An outdoor transformer's hand-operated tap switch has five places, 15° apart, and needs a fixed plate that locates its lever, takes a padlock on each tap and stops the lever at both ends. From the switch's axis and the middle tap, the plate lies round a 30 mm neck on a 101.6 mm round face, held by M6 screws on an 86 mm circle at 60°, 180° and 300°; the 26 mm wide lever swings 8 mm above that face, with a sprung 6 mm pin at radius 72 mm and an 11 mm padlock hole at radius 98 mm. Turning takes about 8 N m, the plate's angle must be adjustable by a fraction of a degree at assembly, and 150 are needed yearly.

The plate is laser cut from 6.35 mm stainless 304. The lock's pin and the padlock would soon scrape through a coating, and this steel needs none. The thickness leaves 1.65 mm under the lever.

Five 6.5 mm holes at radius 72 take the pin and five 11 mm holes at radius 98 the padlock. Halfway between taps the lever's padlock hole is 12.8 mm off the nearest one, so no shackle passes there. The pin carries 8 N m / 0.072 m = 111 N, which is little for this plate.

Two 6 mm holes at radius 85 hold pressed-in stop pins. They lie 40.9° either side of the middle, where a 26 mm lever touches them at exactly 30°. They are drilled in a jig.

The 30.4 mm bore centres the plate on the neck. The 6.6 mm screw holes let it turn about 0.4° each way before it is tightened. A sector of 110 mm radius leaves 6.5 mm outside the padlock holes.

CAD program (build123d, mm):

```python
"""Index plate. For each tap a hole for the lock's pin and one for a padlock"""

from math import asin, cos, degrees, radians, sin
from build123d import *

PLATE_6 = 6.35
CLEAR = {5: 5.5, 6: 6.6, 8: 9, 10: 11, 12: 14, 16: 18, 20: 22}
TAP_STEP, TAP_PLACES = 15, 5
TAP_SWING = TAP_STEP * (TAP_PLACES - 1) / 2
TAP_BOSS_D = 101.6
TAP_CIRCLE = 86
TAP_FIT = 0.2
TAP_NECK = 30
TAP_LEVER_W = 26
INDEX_R, INDEX_HOLE, PADLOCK_R, PADLOCK_HOLE, TAP_STOP_R, TAP_STOP_D = 72, 6.5, 98, 11, 85, 6
QUADRANT_R, QUADRANT_ANGLE, QUADRANT_CORNER = 110, 48, 8


def row(count, pitch):
    return [(k - (count - 1) / 2) * pitch for k in range(count)]


def polar(radius, angle):
    return radius * cos(radians(angle)), radius * sin(radians(angle))


def bolt_circle(circle, count=4, start=None):
    """Evenly spaced places, astride the x axis unless a first angle is given."""
    return [polar(circle / 2, (180 / count if start is None else start) + 360 * k / count) for k in range(count)]


TAP_STOP_ANGLE = TAP_SWING + degrees(asin((TAP_LEVER_W + TAP_STOP_D) / 2 / TAP_STOP_R))
TAP_STOPS = [polar(TAP_STOP_R, a) for a in row(2, 2 * TAP_STOP_ANGLE)]

with BuildPart() as part:
    with BuildSketch() as outline:
        Polygon((0, 0), *[polar(2 * QUADRANT_R, a) for a in row(2, 2 * QUADRANT_ANGLE)], align=None)
        Circle(QUADRANT_R, mode=Mode.INTERSECT)
        Circle(TAP_BOSS_D / 2)
        fillet([v for v in outline.vertices() if abs(v.Y) > 1], QUADRANT_CORNER)
        Circle(TAP_NECK / 2 + TAP_FIT, mode=Mode.SUBTRACT)
        for radius, d in ((INDEX_R, INDEX_HOLE), (PADLOCK_R, PADLOCK_HOLE)):
            with Locations(*[polar(radius, a) for a in row(TAP_PLACES, TAP_STEP)]):
                Circle(d / 2, mode=Mode.SUBTRACT)
        for places, d in ((bolt_circle(TAP_CIRCLE, 3), CLEAR[6]), (TAP_STOPS, TAP_STOP_D)):
            with Locations(*places):
                Circle(d / 2, mode=Mode.SUBTRACT)
    extrude(amount=PLATE_6)

result = part.part
```
